In a steering drive wheel, a crossed roller bearing of 120 × 150 × 16 mm sits in a fixed toothed ring from below, and this piece must hold its outer ring there without touching the inner one. Taking the toothed ring's lower face as zero, the bearing stands 0.25 mm below it, its maker allows a clamping shoulder down to 141 mm diameter, a 129 mm hub turns inside, a limit dog takes the space beyond 184 mm diameter, a plate turns 8 mm below, and eight M4 threads, 7 mm deep, are spaced evenly on a 164 mm circle. The wheel pushes the bearing up with 3.9 kN and tilts it with 275 N m, amid dust and splash water, and 400 pieces are needed a year.

The upward push goes into the toothed ring, so this piece only works where the tilt pulls the bearing down. That is 4 × 275,000 / (π × 135²) − 3,924 / (π × 135) = 10 N per mm of the bearing's circle, or about 530 N beside the worst of eight screws. The bearing's edge lies 7 mm inside the screws and this ring's rim 8 mm outside them, so the ring levers on its rim, and that screw carries 530 × 15 / 8, or about 1,000 N. M4 screws hold that.

A flat ring is enough, laser cut from 4 mm S355 and blackened. Its bore is 141 mm, the smallest that the bearing allows, which gives the widest grip on the outer ring and leaves 6 mm round the hub. The outside is 180 mm, 2 mm short of the dog all round. The holes are countersunk to 9.2 mm, so the heads lie flush and nothing reaches toward the plate, which passes 3.75 mm below. The bearing stands proud, so the screws press the ring onto it first. Tightened fully, they dish the ring until its rim rests on the toothed ring's face, and the bearing still gets over half of their pull.

The model, in build123d:

```python
"""A retainer, drawn upside down: z = 0 is the face on the bearing, 0.25 mm below the toothed ring's lower face, and z points down."""

from math import cos, radians, sin
from typing import NamedTuple
from build123d import *

PITCH = {3: 0.5, 4: 0.7, 5: 0.8, 6: 1, 8: 1.25, 10: 1.5, 12: 1.75}  # ISO 261
CLEAR = {3: 3.4, 4: 4.5, 5: 5.5, 6: 6.6, 8: 9, 10: 11, 12: 13}  # ISO 273
ON_Z = Vector(0, 0, 1)
STANDING, HANGING = (Align.CENTER, Align.CENTER, Align.MIN), (Align.CENTER, Align.CENTER, Align.MAX)


class Holes(NamedTuple):
    """Like holes, with their mouths at points, on a face that looks along out."""
    points: list
    out: Vector
    d: float
    depth: float
    kind: str = "drill"  # drill, flat (a flat floor), tap or ream
    through: bool = False
    counterbore: tuple = ()  # diameter, depth
    fine: float = 0  # pitch, if not coarse
    countersink: float = 0  # diameter, at 90 degrees

    @property
    def pitch(self):
        return self.fine or PITCH[self.d]

    @property
    def core(self):
        return round(self.d - self.pitch + 0.01, 1)


def polar(r, angle, z=0):
    return Vector(r * cos(radians(angle)), r * sin(radians(angle)), z)


def circle_of(count, d, z, first=0):
    return [polar(d / 2, first + 360 * k / count, z) for k in range(count)]


def at_z(points, z):
    return [Vector(p.X, p.Y, z) for p in map(Vector, points)]


def drill(*patterns):
    for holes in patterns:
        with Locations(*[Plane(p, z_dir=holes.out) for p in holes.points]):
            Cylinder(holes.d / 2, holes.depth, align=HANGING, mode=Mode.SUBTRACT)
            if holes.kind == "tap" and not holes.through:
                Cylinder(holes.core / 2, holes.depth + 3 * holes.pitch, align=HANGING, mode=Mode.SUBTRACT)
            if holes.counterbore:
                Cylinder(holes.counterbore[0] / 2, holes.counterbore[1], align=HANGING, mode=Mode.SUBTRACT)
            if holes.countersink:
                Cone(0, holes.countersink / 2, holes.countersink / 2, align=HANGING, mode=Mode.SUBTRACT)


def bore(d, z0, z1, *places):
    with Locations(*at_z(places or [(0, 0)], z0)):
        Cylinder(d / 2, z1 - z0, align=STANDING, mode=Mode.SUBTRACT)


A_SHOULDER_BORE = 141  # the RB12016's housing shoulder
A_RETAINER_CIRCLE = 164
A_RETAINER_D = 180
A_RETAINER_T = 4
A_RETAINER_HOLES = Holes(circle_of(8, A_RETAINER_CIRCLE, A_RETAINER_T), ON_Z, CLEAR[4], A_RETAINER_T, through=True, countersink=9.2)

with BuildPart() as retainer:
    Cylinder(A_RETAINER_D / 2, A_RETAINER_T, align=STANDING)
    bore(A_SHOULDER_BORE, 0, A_RETAINER_T)
    drill(A_RETAINER_HOLES)

result = retainer.part
```
